Needed 30,000 times a year, this shaft carries the toothed cores and ring magnets of a stepper motor and drives a pulley. Distances run back from the motor's mounting face. Bearings with a 15 mm bore and an inner ring of Ø21.4 sit from 4 to 15 mm and from 108.5 to 119.5 mm. The cores have a 19 mm bore with a key 5 mm wide and 1.5 mm high, are slid on from the rear and lie from 19.5 to 106 mm; their front end must be located. No magnetic path may bridge them. The pulley needs Ø14 h6 standing 37 mm forward of the face, with two flats at right angles, 25 mm long and leaving 13 mm across. The tail must end within 126 mm. Loads are 220 N sideways 20 mm ahead of the face, 60 N along the shaft and 8.5 N·m.

An ordinary steel shaft would short the magnets, so this one is stainless 303, which is non-magnetic and turns well. It is turned, milled and then ground between centres.

A Ø21 collar locates the cores in front, and its other side stops the front bearing. The cores slide on at Ø18.96, with 0.04 mm of play for a bonding compound, so no press force reaches the brittle magnets. The keyway is 5.04 mm wide and 1.7 mm deep. Its mouth flares to guide the keys, and it runs on into the collar so that the first core seats fully.

The journals are Ø15.005, a light press fit. Outside them the shaft drops to Ø14, so the bearings slide freely up to their seats. Undercuts of Ø14.5 × 2 mm let the grinding wheel run out. The front one is the weakest in bending: 62 N × 101 mm / 299 mm³ = 21 MPa, which is low for this steel.

CAD program (CadQuery, mm):

```python
"""Shaft. z runs forward from the motor's mounting face, so the brief's distances back from it are negative here."""

import cadquery as cq

CAP_LENGTH = 17
STACK_LENGTH = 92
EDGE_BREAK = 0.3
FRONT_FLOOR = 13
REAR_FLOOR = 14
SPIGOT_HEIGHT = 1.5
LEAD_IN = 0.5  # chamfers and small radii
END_GAP = 1  # rotor to front boss
SHAFT_D, SHAFT_OUT = 14, 37
FLAT_ACROSS, FLAT_LENGTH = 13, 25
SHAFT_CHAMFER = 0.7
CENTRE_D = 2.6
CENTRE_DRILL, CENTRE_DEPTH = 1.25, 3.5
JOURNAL_D, COLLAR_D = 15.005, 21  # k5 journals
CORE_SEAT_D = 18.96  # the cores slide on and are bonded
KEYWAY_WIDTH, KEYWAY_DEPTH, KEYWAY_FLARE = 5.04, 1.7, (0.5, 1.5)  # its mouth flares so wide and so long
UNDERCUT_WIDTH, UNDERCUT_D = 2, 14.5
TAIL_INSET = 1
BEARING_WIDTH = 11
WAVE_FITTED = 2
SHIM_T = 1.5
BODY_LENGTH = 2 * CAP_LENGTH + STACK_LENGTH
STACK_REAR = -CAP_LENGTH - STACK_LENGTH
ROTOR_FRONT = -CAP_LENGTH - SPIGOT_HEIGHT - END_GAP
FRONT_SHOULDER = -CAP_LENGTH + FRONT_FLOOR - BEARING_WIDTH
REAR_SHOULDER = STACK_REAR - REAR_FLOOR + WAVE_FITTED + SHIM_T + BEARING_WIDTH
KEYWAY_END = ROTOR_FRONT + LEAD_IN
FRONT_STEP = FRONT_SHOULDER + BEARING_WIDTH + LEAD_IN
REAR_STEP = REAR_SHOULDER - BEARING_WIDTH - LEAD_IN
SHAFT_TAIL = -BODY_LENGTH + TAIL_INSET


def shaft_outline():
    """The shaft's turned outline as (diameter, z), from the output end to the tail."""
    c, e = SHAFT_CHAMFER, EDGE_BREAK
    return [
        (SHAFT_D - 2 * c, SHAFT_OUT), (SHAFT_D, SHAFT_OUT - c), (SHAFT_D, FRONT_STEP + LEAD_IN), (JOURNAL_D, FRONT_STEP - LEAD_IN),
        (JOURNAL_D, FRONT_SHOULDER), (COLLAR_D - 2 * e, FRONT_SHOULDER), (COLLAR_D, FRONT_SHOULDER - e), (COLLAR_D, ROTOR_FRONT),
        (CORE_SEAT_D, ROTOR_FRONT), (CORE_SEAT_D, REAR_SHOULDER + 1), (CORE_SEAT_D - 2 * e, REAR_SHOULDER), (JOURNAL_D, REAR_SHOULDER),
        (JOURNAL_D, REAR_STEP + LEAD_IN), (SHAFT_D, REAR_STEP - LEAD_IN), (SHAFT_D, SHAFT_TAIL + c), (SHAFT_D - 2 * c, SHAFT_TAIL)]


undercuts = (
    cq.Workplane("XZ")
    .pushPoints([(UNDERCUT_D / 2, FRONT_SHOULDER), (UNDERCUT_D / 2, REAR_SHOULDER - UNDERCUT_WIDTH)])
    .rect(1, UNDERCUT_WIDTH, centered=False)
    .revolve(360, (0, 0, 0), (0, 1, 0))
)

flat = FLAT_ACROSS - SHAFT_D / 2  # from the axis
flats = (
    cq.Workplane("XY", origin=(0, 0, SHAFT_OUT))
    .polyline([(-flat, -SHAFT_D), (-flat, flat), (SHAFT_D, flat), (SHAFT_D, SHAFT_D), (-SHAFT_D, SHAFT_D), (-SHAFT_D, -SHAFT_D)])
    .close()
    .extrude(-FLAT_LENGTH)
)

half, (flare, flare_length) = KEYWAY_WIDTH / 2, KEYWAY_FLARE
keyway = (
    cq.Workplane("XZ")
    .workplane(offset=KEYWAY_DEPTH - CORE_SEAT_D / 2)  # the keyway's round end lies in the collar
    .moveTo(-half, KEYWAY_END)
    .lineTo(-half, REAR_SHOULDER + flare_length)
    .lineTo(-half - flare, REAR_SHOULDER)
    .lineTo(half + flare, REAR_SHOULDER)
    .lineTo(half, REAR_SHOULDER + flare_length)
    .lineTo(half, KEYWAY_END)
    .threePointArc((0, KEYWAY_END + half), (-half, KEYWAY_END))
    .close()
    .extrude(-COLLAR_D / 2)
)

shaft = (
    cq.Workplane("XZ")
    .polyline([(0, SHAFT_OUT), *[(d / 2, z) for d, z in shaft_outline()], (0, SHAFT_TAIL)])
    .close()
    .revolve(360, (0, 0, 0), (0, 1, 0))
    .cut(undercuts)
    .faces(">Z").workplane()
    .cskHole(CENTRE_DRILL, CENTRE_D, 60, CENTRE_DEPTH)
    .faces("<Z").workplane()
    .cskHole(CENTRE_DRILL, CENTRE_D, 60, CENTRE_DEPTH)
    .cut(flats)
    .cut(keyway)
)

result = shaft
```
